- Closes the front of a pulley guard on a linear axis and is the side that people see and touch.
- It is cemented to a shell with a 66 x 66 mm front, corners of 2 mm radius. Datum: the middle of the shell's edge toward the rail.
- The shell's opening starts 2.4 mm from that edge, ends 61.8 mm from it and is 57.6 mm high, with 1 mm radii at the far corners. The shell's front layer is 1.2 mm deep; moving parts start 2 mm behind that layer.
- A tab on the shell, 13 mm long and 20 mm high, reaches from the datum over the rail. One M5 screw passes through it 7.5 mm from the datum, and its 9.5 mm head bears on this piece.
- No load but handling and that screw. Indoors, 5 to 40 °C.
- Yearly need: 200.

This is a flat panel with one job at its edge: to land square on the shell. It follows the shell's outline, tab included, so the screw clamps both layers together through a 5.5 mm hole.

It is printed in ABS, outer side down, with everything else rising from that layer. No supports are needed.

The panel is 1.2 mm thick. On its back a full spigot, another 1.2 mm high, fills the shell's opening with 0.2 mm of play all round for the cement. The spigot locates the panel without a jig and doubles its thickness over the wide unsupported middle. It ends flush with the shell's 1.2 mm front layer, so the full 2 mm to the moving parts remains. A 0.3 mm chamfer helps it in.

CAD program (CadQuery, mm):

```python
"""Drive cover face."""

import cadquery as cq

M5_FREE = 5.5
LEAD_IN = 0.3
MOTOR_PLATE_HEIGHT = 60
COVER_CORNER = 2
COVER_PLAY, GLUE_PLAY = 0.4, 0.2  # to slide over the plate, and in the cemented joints
FACE_T = 1.2
TAB_LENGTH, TAB_HEIGHT, TAB_CORNER, TAB_HOLE_AT = 13, 20, 1.5, 7.5
DRIVE_COVER = (66, 66, MOTOR_PLATE_HEIGHT)  # length, height, height of the plate inside
COVER_SHOULDER = 1.6
COVER_GATE_WALL = 2.4
SPIGOT_H = 1.2


def tabbed_face(size):
    length, height, _ = size
    outline = (
        cq.Workplane("XY", origin=(-length / 2, 0, 0))
        .box(length, height, FACE_T, centered=(True, True, False))
        .edges("|Z")
        .fillet(COVER_CORNER)
    )
    tab = cq.Workplane("XY").box(TAB_LENGTH, TAB_HEIGHT, FACE_T, centered=(False, True, False))
    return (
        outline.union(tab)
        .edges("|Z")
        .filter(lambda e: abs(abs(e.Center().y) - TAB_HEIGHT / 2) < 0.01)
        .fillet(TAB_CORNER)
        .faces(">Z")
        .workplane(origin=(TAB_HOLE_AT, 0, 0))
        .hole(M5_FREE)
    )


def cover_spigot(size):
    """Fills the room for the end plate, short of the gate. Covers are drawn from the foot of their tab."""
    length, height, plate = size
    wall = (height - plate) / 2 - COVER_PLAY + COVER_SHOULDER + GLUE_PLAY
    gate = COVER_GATE_WALL + GLUE_PLAY
    return (
        cq.Workplane("XY", origin=(wall - length, 0, FACE_T))
        .box(length - wall - gate, height - 2 * wall, SPIGOT_H, centered=(False, True, False))
        .edges("|Z and <X")
        .fillet(1)
        .faces(">Z")
        .edges()
        .chamfer(LEAD_IN)
    )


size = DRIVE_COVER

result = tabbed_face(size).union(cover_spigot(size))
```
